The job: carry a drone's motor on its arm tube, and house the speed controller between them. Origin on the tube's axis under the motor's axis; x runs outward along the arm, z up.

- Tube: 50 mm. A separate lower clamp half closes from below with M4 screws at x -52 and 45, y ±28.5.
- Leads rise out of the tube at x -84 through a 27 mm hole, and enter the housing through a nylon snap bush, which needs a 25 mm hole in a 2 mm wall.
- Controller: base 88 x 56 mm, x -36 to 52, 25.5 mm high at its sockets, inboard of x -20, and at most 16 mm elsewhere, M3 screws at (-51, -20), (46, -20) and (46, 20). It must shed its heat. Its plugs and lead loops need the space inboard, to x -106.
- A flat lid lies at z 56, held by M3 screws at x -104, y ±34. The motor stands on it, held by M4 screws from below at x ±30, y ±36. The screw in the end of its shaft turns in a hole in the lid and reaches down to z 50.7, within 9 mm of the motor's axis.

Thrust reaches 323 N and motor torque 20 N m. Rain and wash water get in and must drain. 1,200 a year.

Box and upper clamp half are one piece, milled from 6061. That saves a joint in the thrust's path and lets the controller's heat pass through the floor into the metal outside.

The box runs from x -110 to 58, is 80 mm wide and has 2 mm walls, with bosses for the lid's and motor's screws. Its floor at z 28 leaves 28 mm under the lid for the controller's 25.5 mm sockets, and 22.7 mm under the turning shaft screw, where the controller is at most 16 mm high.

Below, the clamp grips by two rings, 16 and 14 mm long, and is hollowed between them to save mass. The rings lie under the controller's screws: beside the tube's crown there is depth for a 7 mm thread, while the floor between the rings is only 2 mm thick. The clamp is 64 mm wide, so the motor's screws at y ±36 pass outside it, with their heads in open recesses.

A 0.5 mm setback at the split lets the clamp close. Two 4 mm holes at the inboard end drain the box.

The model, in FreeCAD:

```python
"""Motor mount."""

import math
import FreeCAD as App
import Part
from FreeCAD import Vector

TAP = {3: (0.5, 2.5), 4: (0.7, 3.3), 5: (0.8, 4.2), 6: (1, 5), 8: (1.25, 6.8), 10: (1.5, 8.5)}  # metric coarse: pitch, tap drill
CLEAR = {3: 3.4, 4: 4.5, 5: 5.5, 6: 6.6, 8: 9}
TUBE_D = 50
LEAD_HOLE_X = -84
LEAD_HOLE_D = 25
DRAIN_D, BOX_DRAINS = 4, [(-101, y) for y in (-23, 23)]  # in the floor of the controller's room
BOX_X, BOX_W, BOX_Z, BOX_WALL, BOX_R = (-110, 58), 80, (26, 56), 2, 6
BOSS_D, POCKET_R = 9, 5.5
CLAMP_X, CLAMP_W, CLAMP_GAP, CLAMP_RELIEF = (-60, 52), 64, 1, (-44, 38, 58)
CLAMP_SCREWS = [(x, y) for x in (-52, 45) for y in (-28.5, 28.5)]
CLAMP_THREAD = 13
CLAMP_SLOTS, CLAMP_SLOT = (-27, -9, 9, 27), (6, 13)
LID_SCREWS = [(-104, y) for y in (-34, 34)]
LID_THREAD = 8
MOTOR_SCREW, MOTOR_SEAT, MOTOR_NOTCH = (30, 36), 29, 7.6  # four screws go up through box and lid into the motor's base
ESC_Z = BOX_Z[0] + BOX_WALL
ESC_SCREWS, ESC_THREAD = [(-51, -20), (46, -20), (46, 20)], 7  # into the clamp's rings
UP, DOWN = Vector(0, 0, 1), Vector(0, 0, -1)


def bore(d, depth, start, direction=DOWN):
    """A hole from start, down unless told otherwise."""
    return Part.makeCylinder(d / 2, depth, start, direction)


def tapped(d, depth, start, direction=DOWN):
    """A blind metric thread from start, with its drilling."""
    return [bore(d, depth, start, direction),
            bore(TAP[d][1], depth + 2 * TAP[d][0], start, direction)]


def rounded_box(x, y, z, length, width, height, r):
    """A box centred on x, y and standing on z, with its upright edges rounded."""
    box = Part.makeBox(length, width, height, Vector(x - length / 2, y - width / 2, z))
    return box.makeFillet(r, [e for e in box.Edges if e.BoundBox.ZLength > height / 2])


MOTOR_SCREWS = [(x * MOTOR_SCREW[0], y * MOTOR_SCREW[1]) for x in (-1, 1) for y in (-1, 1)]


def box_pocket():
    """The controller's room, round the bosses of the lid's and the motor's screws."""
    height = BOX_Z[1]
    room = Part.makeBox(BOX_X[1] - BOX_X[0] - 2 * BOX_WALL, BOX_W - 2 * BOX_WALL, height,
                        Vector(BOX_X[0] + BOX_WALL, -BOX_W / 2 + BOX_WALL, ESC_Z))
    for x, y in LID_SCREWS + MOTOR_SCREWS:
        corner = x < BOX_X[0] + BOSS_D  # a corner boss runs into the end wall too
        room = room.cut(rounded_box(x - corner * BOSS_D / 2, math.copysign(LID_SCREWS[1][1] + BOSS_D / 2, y), ESC_Z,
                                    BOSS_D * (1 + corner), 2 * BOSS_D, height, BOSS_D / 2 - 2.5))
    edges = []
    for e in room.Edges:
        c = e.CenterOfMass
        at_wall = min(BOX_W / 2 - abs(c.y), c.x - BOX_X[0], BOX_X[1] - c.x) < BOX_WALL + 0.01
        if e.BoundBox.ZLength > height / 2 and at_wall:
            edges.append(e)
    return room.makeFillet(POCKET_R, edges)


def head_recess(x, y, width):
    """Recess for the head of a screw, open to the side."""
    r = width / 2
    side = math.copysign(1, y)
    end = y + side * 10
    arc = Part.Arc(Vector(x - r, y, 0), Vector(x, y - side * r, 0), Vector(x + r, y, 0)).toShape()
    sides = Part.makePolygon([Vector(x + r, y, 0), Vector(x + r, end, 0), Vector(x - r, end, 0), Vector(x - r, y, 0)])
    return Part.Face(Part.Wire([arc] + sides.Edges)).extrude(Vector(0, 0, MOTOR_SEAT))


split_z = CLAMP_GAP / 2
mount = rounded_box(sum(BOX_X) / 2, 0, BOX_Z[0], BOX_X[1] - BOX_X[0], BOX_W, BOX_Z[1] - BOX_Z[0], BOX_R)
# the upper half of the tube clamp
clamp = Part.makeBox(CLAMP_X[1] - CLAMP_X[0], CLAMP_W, BOX_Z[0] - split_z, Vector(CLAMP_X[0], -CLAMP_W / 2, split_z))
mount = mount.fuse(clamp).removeSplitter()

cuts = [Part.makeCylinder(TUBE_D / 2, 200, Vector(-100, 0, 0), Vector(1, 0, 0))]
# between the clamp's two gripping rings
cuts.append(rounded_box(sum(CLAMP_RELIEF[:2]) / 2, 0, 0,
                        CLAMP_RELIEF[1] - CLAMP_RELIEF[0], CLAMP_RELIEF[2], BOX_Z[0], POCKET_R))
for x in CLAMP_SLOTS:
    cuts.append(Part.makeBox(CLAMP_SLOT[0], BOX_W, 2 * CLAMP_SLOT[1],
                             Vector(x - CLAMP_SLOT[0] / 2, -BOX_W / 2, -CLAMP_SLOT[1])))
cuts.append(box_pocket())
cuts.append(bore(LEAD_HOLE_D, BOX_Z[1], Vector(LEAD_HOLE_X, 0, BOX_Z[1])))
for x, y in BOX_DRAINS:
    cuts.append(bore(DRAIN_D, BOX_Z[1], Vector(x, y, BOX_Z[1])))
for x, y in LID_SCREWS:
    cuts += tapped(3, LID_THREAD, Vector(x, y, BOX_Z[1]))
for x, y in ESC_SCREWS:
    cuts += tapped(3, ESC_THREAD, Vector(x, y, ESC_Z))
for x, y in MOTOR_SCREWS:
    cuts.append(head_recess(x, y, MOTOR_NOTCH))
    cuts.append(bore(CLEAR[4], BOX_Z[1] - MOTOR_SEAT, Vector(x, y, BOX_Z[1])))
for x, y in CLAMP_SCREWS:
    cuts += tapped(4, CLAMP_THREAD, Vector(x, y, split_z), UP)

for tool in cuts:
    mount = mount.cut(tool)

result = mount.removeSplitter()
Part.show(result)
```
